Task: join a mower's blade to its motor shaft so that it can be driven in either direction at 3,150 rpm. The motor peaks at 0.9 N m; allow 10 N m for a strike on a root.

Datum: the blade's upper face on the shaft axis, up positive. The shaft is 12 mm with two flats 10 apart from +14 to +1, a 15 mm shoulder at +14, and an M8 thread below. The blade is 1.9 mm thick and flat out to radius 32. It has a centre hole of 18.1 and two holes of 7.1 at 17 mm either side. A nut with a 56 mm face clamps it from below.

Above, screw heads at radius 26 hang down to +9, and the guard round the shaft has a 32 mm hole. Wet grass packs in here. 20,000 a year. The blade must run true and come off without pullers.

A strike of 10 N m sets the sizes. On the shaft's two flats, engaged over 13 mm, it presses with about 70 MPa. That is too much for plastic over the years and easy for die-cast A380. The cored hole is drilled and broached to 10.1 x 12.1 mm, since a cast hole with draft would let the blade wobble.

A flange 54 mm across and 3.5 mm thick backs the blade, opposite the nut's face. A spigot of 17.9 mm centres it. Two pegs of 6.9 mm turn it, each with 10 N m/0.034 m = 294 N, or 8 MPa in shear. Driving by pegs means that the nut only clamps, whichever way the motor runs.

Spigot and pegs are 1.7 mm long, shorter than the blade is thick, so the nut bears on the blade and not on them. The hub is 20 mm across, ends inside the guard's hole and seats on the shaft's shoulder.

The model, in CadQuery:

```python
"""Blade carrier, on the shaft's axis, z up. The brief's datum, the blade's upper face, lies at z = 62 (BLADE_SEAT)."""

import math
import cadquery as cq

CUP_Z = 78
MOTOR_SHAFT = 12
BLADE_T = 1.9
BLADE_SEAT = 62
DRIVE_PEG = 17


def slope(degrees):
    return math.tan(math.radians(degrees))


def peg(x, y, z0, z1, d, draft=1):
    """A round boss of diameter d at z0, narrowing by the draft toward z1."""
    height = abs(z1 - z0)
    cone = cq.Solid.makeCone(d / 2, d / 2 - height * slope(draft), height, cq.Vector(x, y, z0), cq.Vector(0, 0, z1 - z0))
    return cq.Workplane(obj=cone)


BLADE_Z, SHAFT_STEP = BLADE_SEAT - BLADE_T, CUP_Z - 2
CARRIER_SLOT = (10.1, MOTOR_SHAFT + 0.1, 2)  # takes the two flats of the motor's shaft

# flange and hub, with a fillet at the hub's foot
carrier = (
    peg(0, 0, BLADE_SEAT, BLADE_SEAT + 3.5, 54, 2)
    .union(peg(0, 0, BLADE_SEAT + 3.5, SHAFT_STEP, 20, 2))
    .edges(cq.selectors.RadiusNthSelector(1))
    .fillet(1.5)
)

# centring boss and drive pegs under the flange
for x, d in ((0, 17.9), (DRIVE_PEG, 6.9), (-DRIVE_PEG, 6.9)):
    carrier = carrier.union(peg(x, 0, BLADE_SEAT, BLADE_Z + 0.2, d, 2))

length, width, radius = CARRIER_SLOT
slot = (
    cq.Workplane("XY", origin=(0, 0, BLADE_Z))
    .rect(length, width)
    .extrude(SHAFT_STEP - BLADE_Z)
    .edges("|Z")
    .fillet(radius)
)

result = carrier.cut(slot)
```
